Keep a lever in the middle of a yoke. The lever is 2.5 mm thick and turns on a 5.8 mm pin; the yoke's legs stand on the same pin, 21.5 mm apart inside. One of these parts goes on each side of the lever.

Altogether the lever may float sideways by 0.4 to 0.8 mm, so that it never binds after the yoke has been bent. Around the pin there is room for 20 mm across. The parts are slipped in loose before the pin is pushed through, either way round. They carry no load but light sideways knocks, in a dry cabinet. With two in each product, that makes 3,000 a year.

The gap to fill is 21.5 − 2.5 = 19 mm. Two lengths of 9.2 mm leave 0.6 mm of float, in the middle of the range asked for.

A plain bush is enough. It is turned from 9 mm free-cutting bar, bored, parted off and zinc-plated, which is quick work for a lathe and needs no tooling. A bore of 6 mm gives 0.2 mm of play, so the pin slides through easily, but the loose bushes must be held in line with it by hand.

The outside is 8 mm. That leaves a 1 mm wall and a ring of 22 mm² to bear on the lever, or 15 mm² if the chamfered end faces it, plenty for sideways knocks, and it keeps the bush far inside the 20 mm allowed. Both ends are flat, so it works either way round.

CAD program (CadQuery, mm):

```python
"""Spacer."""

import cadquery as cq

SHEET = 2.5
BEND_PLAY = 0.6
BREAK = 0.3
BORE = 6
YOKE_W = 26.5
SPACER = [(8, (YOKE_W - 3 * SHEET - BEND_PLAY) / 2)]

d, length = SPACER[0]

result = (
    cq.Workplane("XY")
    .circle(d / 2)
    .circle(BORE / 2)
    .extrude(length)
    .faces(">Z")
    .edges(cq.selectors.RadiusNthSelector(-1))
    .chamfer(BREAK)
)
```
